A metal disc at the front of a glider's inner frame has to slide into the hull tube without scratching the tube's O-ring faces. Design what goes between them.

The disc is 176 mm in diameter and 6.35 thick. Count z forward from its aft face. Where it finally rests, the tube's bore is 181.9 mm from z −6 to 3.9, and widens both ahead of that and behind. The tube is pushed on from the front; on the way its 187 mm sealing faces, and ramps down to the bore, pass over the disc's edge. The same happens backward at each service. The hull's front cap ends at z 10, and must not be touched.

It carries about 60 N of weight and small shocks, dry. It should go on and come off without screws or glue, since there is no room for heads. One per glider, 30 gliders a year.

Only a soft, slippery material may meet the sealing faces, so I turn a ring from acetal. It needs no grease and is springy enough to snap on.

Outside it is 181.5 mm, which leaves 0.2 mm all round in the bore. The wall over the disc's edge is 2.75 mm. A lip in front reaches 2.5 mm inward and stops the ring on the disc. Behind the disc, a barb of 0.6 mm snaps over the rim with 0.2 mm of end play. To pass, it must stretch 0.6 / 88 = 0.7%, which acetal takes many times.

The front edge has a long chamfer, 4 mm by 1.5 mm, because the tube's ramps meet it first. The aft edge has a shorter one, 2 mm by 0.55 mm, for pulling the tube off. The ring runs from z −2.5 to 8.85 and stays 1.15 mm short of the front cap.

The model, in CadQuery:

```python
"""Wear ring. Snaps over the fore support plate's rim, so that only acetal touches the hull's seal land and bore."""

import cadquery as cq

FORE_BORE_R = 90.95
LEAD, LEAD_RISE = 2, 0.55  # 15 degree lead-ins
MOUTH, MOUTH_RISE = 4, 1.5  # 20 degree chamfer of the front edge
PLATE_T = 6.35
FORE_SUPPORT_R, WEAR_RING_PLAY, WEAR_RING_END_PLAY, WEAR_RING_LIP, WEAR_RING_BARB = 88, 0.2, 0.2, 2.5, 0.6

r, seat, front = FORE_BORE_R - WEAR_RING_PLAY, FORE_SUPPORT_R, PLATE_T + WEAR_RING_LIP
ring = (
    cq.Workplane("XZ")
    .polyline([(seat + 0.3, -WEAR_RING_LIP), (r - LEAD_RISE, -WEAR_RING_LIP), (r, LEAD - WEAR_RING_LIP), (r, front - MOUTH), (r - MOUTH_RISE, front),
               (seat - WEAR_RING_LIP, front), (seat - WEAR_RING_LIP, PLATE_T), (seat, PLATE_T), (seat, -WEAR_RING_END_PLAY),
               (seat - WEAR_RING_BARB, -WEAR_RING_END_PLAY), (seat - WEAR_RING_BARB, -0.7)])
    .close()
    .revolve(360, (0, 0, 0), (0, 1, 0))
)

result = ring
```
